A sausage stuffer's crank drives its gear train through this shaft when meat is pushed out. Distances run outward along the shaft from the machine's middle plane.

- A 22 mm rack passes the middle plane; stay clear of it.
- Bush, 10 mm bore, at 12 to 22 mm.
- Disc springs, 10.2 mm bore and 20 mm outside, push outward at 24 mm with 250 N.
- Gear at 25 to 39 mm: 38 teeth, module 1.25, 20 degrees, shift −0.3, axis 31.25 mm away. It needs a 12-tooth partner.
- Housing bore, 22 mm, at 53 to 66 mm. The shaft is fitted through it from outside.
- Nylon washer, 17 mm bore, at 67 to 70 mm, takes the springs' push. A 19 mm hole follows.
- The crank's 12.2 mm square socket starts at 81 mm, with a sprung 2.5 mm ball at 92 mm. It should fit in any quarter turn.
- Load: 80 N at 210 mm radius, 195 mm out.
- 3,000 a year.

Twelve teeth at 20 degrees would be undercut, so the pinion is shifted by +0.3, which also matches the gear's −0.3. It is cut in one piece with the shaft, from case-hardening steel 16MnCr5, then hardened and ground. Its 18.3 mm tips pass through the 22 mm housing bore, and at 15 mm wide it covers the whole gear.

Behind the teeth the shaft drops to 12 mm, just under their 12.6 mm root, so the hob can run out. Teeth apart, this neck is the most stressed place. The 16.8 Nm twists it at 50 MPa, and tooth force and crank together bend it at up to about 130 MPa, well within this steel.

The 22 mm journal ends in a shoulder at 67 mm that presses on the nylon washer. Beyond it the shaft is 16 mm round, then a 12 mm square from 81 to 103 mm, tapered at the end to find the socket. Each flat has a dimple for the ball.

The part in FreeCAD (millimetres):

```python
"""Slow shaft."""

from math import acos, cos, pi, radians, sin, tan
import FreeCAD as App
import Part
from FreeCAD import Vector

FRAME_W = 140
PRESSURE_ANGLE, SHIFT, BACKLASH, PLAY = 20, 0.3, 0.1, 0.05
GEAR_MODULE = 1.25
SLOW_TEETH = 12
CHEEK_X = (53, 66)
SLOW_TIP_D = 10
SLOW_NECK_D = 12
SLOW_D = 22
SLOW_TIP_X = 12
GEAR_X = 25
GEAR_W = 14
FRICTION_T = 3
SLOW_TEETH_X = GEAR_X - 1
SLOW_SHOULDER_X = FRAME_W / 2 - FRICTION_T
END_D, SQUARE, SQUARE_X, END_X, LEAD_D, LEAD_L, EDGE = 16, 12, 81, 103, 9, 5, 0.5
DIMPLE_X, DIMPLE_D, DRILL_POINT = 92, 2.4, radians(118)
DIMPLE_DEPTH = DIMPLE_D / 2 / tan(DRILL_POINT / 2)
CENTRE_D, CENTRE_DEPTH = 2.5, 2.2  # 60 degree centre holes
SIDES = (-1, 1)


def turned(*points):
    """Solid of revolution about z, from (diameter, z) corners."""
    corners = [Vector(d / 2, 0, z) for d, z in points]
    profile = Part.Face(Part.makePolygon(corners + corners[:1]))
    return profile.revolve(Vector(0, 0, 0), Vector(0, 0, 1), 360)


def tip_d(module, teeth, shift):
    return module * (teeth + 2 + 2 * shift)


def tangent_arc(start, tangent, end):
    """Arc from start to end that leaves start along the unit vector tangent."""
    chord = end - start
    along = chord / chord.Length
    middle = start + (tangent + along) * (chord.Length / 2 / (1 + tangent.dot(along)))
    return Part.Arc(start, middle, end).toShape()


def gear_outline(module, teeth, shift):
    """Involute spur gear with a tooth on +x."""
    angle, pitch_r, tip_r = radians(PRESSURE_ANGLE), module * teeth / 2, tip_d(module, teeth, shift) / 2
    base_r, root_r = pitch_r * cos(angle), pitch_r + (shift - 1.25) * module
    half = (module * (pi / 2 + 2 * shift * tan(angle)) - BACKLASH) / (2 * pitch_r) + tan(angle) - angle
    start_r = max(base_r, root_r + 0.35 * module)
    flank = [(r, half - tan(acos(base_r / r)) + acos(base_r / r)) for r in (start_r + (tip_r - start_r) * i / 5 for i in range(6))]
    foot = flank[0][1] + 0.25 * module / root_r

    def at(r, a):
        return Vector(r * cos(a), r * sin(a), 0)

    tooth = []
    for s in SIDES:
        points = [at(r, s * a) for r, a in reversed(flank)]
        curve = Part.BSplineCurve()
        curve.interpolate(points)
        side = curve.toShape()
        tooth += [side, tangent_arc(points[-1], side.tangentAt(side.LastParameter), at(root_r, s * foot))]
    tooth.append(Part.Arc(at(tip_r, -flank[-1][1]), at(tip_r, 0), at(tip_r, flank[-1][1])).toShape())
    tooth.append(Part.Arc(at(root_r, foot), at(root_r, pi / teeth), at(root_r, 2 * pi / teeth - foot)).toShape())
    edges = [edge.rotated(Vector(0, 0, 0), Vector(0, 0, 1), 360 * k / teeth) for k in range(teeth) for edge in tooth]
    return Part.Wire(Part.sortEdges(edges)[0])


def drive_shaft(tip, tip_x, teeth, teeth_x, neck, journal, journal_x):
    """A pinion shaft. The crank's square has a tapered lead-in, and a dimple in each flat for the ball plunger."""
    tip, journal, (start, shoulder) = tip - PLAY, journal - PLAY, journal_x
    shaft = turned((0, tip_x + CENTRE_DEPTH), (CENTRE_D, tip_x), (tip - 2 * EDGE, tip_x), (tip, tip_x + EDGE), (tip, teeth_x[0]),
                   (neck, teeth_x[0]), (neck, start), (journal - 2 * EDGE, start), (journal, start + EDGE), (journal, shoulder),
                   (END_D, shoulder), (END_D, END_X - LEAD_L), (LEAD_D, END_X), (CENTRE_D, END_X), (0, END_X - CENTRE_DEPTH))
    pinion = Part.Face(gear_outline(*teeth, SHIFT)).extrude(Vector(0, 0, teeth_x[1] - teeth_x[0]))
    pinion = pinion.translated(Vector(0, 0, teeth_x[0]))
    length = END_X - SQUARE_X
    around_square = Part.makeCylinder(END_D, length, Vector(0, 0, SQUARE_X)).cut(
        Part.makeBox(SQUARE, SQUARE, length, Vector(-SQUARE / 2, -SQUARE / 2, SQUARE_X))
    )
    shaft = shaft.fuse(pinion).cut(around_square)
    for dimple in DIMPLES:
        shaft = shaft.cut(dimple)
    return shaft.removeSplitter()


DIMPLES = [
    Part.makeCone(
        0, DIMPLE_D / 2, DIMPLE_DEPTH,
        Vector(x * (SQUARE / 2 - DIMPLE_DEPTH), y * (SQUARE / 2 - DIMPLE_DEPTH), DIMPLE_X),
        Vector(x, y, 0),
    )
    for x, y in ((1, 0), (0, 1), (-1, 0), (0, -1))
]
SLOW_SHAFT = (SLOW_TIP_D, SLOW_TIP_X, (GEAR_MODULE, SLOW_TEETH), (SLOW_TEETH_X, GEAR_X + GEAR_W), SLOW_NECK_D, SLOW_D, (CHEEK_X[0], SLOW_SHOULDER_X))

result = drive_shaft(*SLOW_SHAFT)
Part.show(result)
```
